Please design a mount for a rod antenna on the plastic cover of an outdoor robot. Datum: a point on the cover's flat ledge, x outboard, y forward, z up.

The cover takes 3.5 mm tapping screws at (0, ±34) and has an 11 mm lead hole at (−7, 4). The antenna stands over that hole. It is a sealed bulkhead type, with its own seal under the body. It has an M8 × 1 stem, 8 mm long, a body 16 across and 128 tall, and a nut 13 across flats and 4 thick that has to be tightened with a socket from below before the mount goes on. A raised part of the cover begins at x −23.5; outboard the ledge ends at about 13, and overhang is fine.

People will brush against the rod: allow 20 N at its tip. No water may reach the lead hole. We build five a year.

The mount lifts the antenna's nut clear of the cover and keeps the lead hole dry. I print it in ASA on its foot and paint it; it is bedded in sealant on the ledge.

A round boss, 27 across, rises to 12 mm over the lead hole. Its roof is 3 mm, so the 8 mm stem leaves 5 for the 4 mm nut. The nut draws the antenna's own seal onto the painted roof, which shuts the 8.4 mm hole round the stem. Below the roof a 21 mm bore runs out through the foot, which lets a socket in and gives the lead room to turn into the cover.

The foot is 7 thick, 44 wide in the middle, and tapers to the two screws. It stops at x −22, short of the raised part. At the tip 20 N makes 20 × 140 = 2.8 N m; over the 13 mm to the ledge's outer edge the two screws pull with about 110 N each, which is modest for 3.5 mm screws in plastic.

The model, in CadQuery:

```python
"""Antenna foot."""

import math
import cadquery as cq

CLEAR = {2.2: 2.6, 2.9: 3.4, 3.5: 4, 4.2: 4.8, 4: 4.5, 5: 5.5, 6: 6.6}
WALL = 3
LEDGE_Z = 174
POST_X = 146
POST_Y = -64
POST_SCREW_Y = 34
POST_FOOT_T = 7
POST_FOOT_R = 22
ROD_X = 139
ROD_Y = -60
ROD_SEAT_Z = 186
SIDES = (-1, 1)

POST_POINTS = [(0, side * POST_SCREW_Y) for side in SIDES]


def foot_plate():
    """A plate drawn out to its two screws."""
    lean = math.asin((POST_FOOT_R - 8) / POST_SCREW_Y)
    tip_x, tip_y = 8 * (1 - math.sin(lean)) / math.cos(lean), POST_SCREW_Y + 8
    side_x = POST_FOOT_R / math.cos(lean)
    outline = (
        cq.Sketch()
        .polygon([
            (tip_x, -tip_y), (side_x, 0), (tip_x, tip_y),
            (-tip_x, tip_y), (-side_x, 0), (-tip_x, -tip_y),
            (tip_x, -tip_y),
        ])
        .vertices("<X or >X").fillet(POST_FOOT_R)
        .reset()
        .vertices("<Y or >Y").fillet(7.9)
        .reset()
    )
    screws = cq.Workplane("XY").pushPoints(POST_POINTS).circle(CLEAR[3.5] / 2).extrude(POST_FOOT_T)
    return cq.Workplane("XY").placeSketch(outline).extrude(POST_FOOT_T).cut(screws)


rod_h = ROD_SEAT_Z - LEDGE_Z
rod = cq.Workplane("XY", origin=(ROD_X - POST_X, ROD_Y - POST_Y, 0))

result = (
    foot_plate()
    .union(rod.circle(27 / 2).extrude(rod_h))
    .cut(rod.circle(21 / 2).extrude(rod_h - WALL))
    .cut(rod.circle(8.4 / 2).extrude(rod_h))
)
```
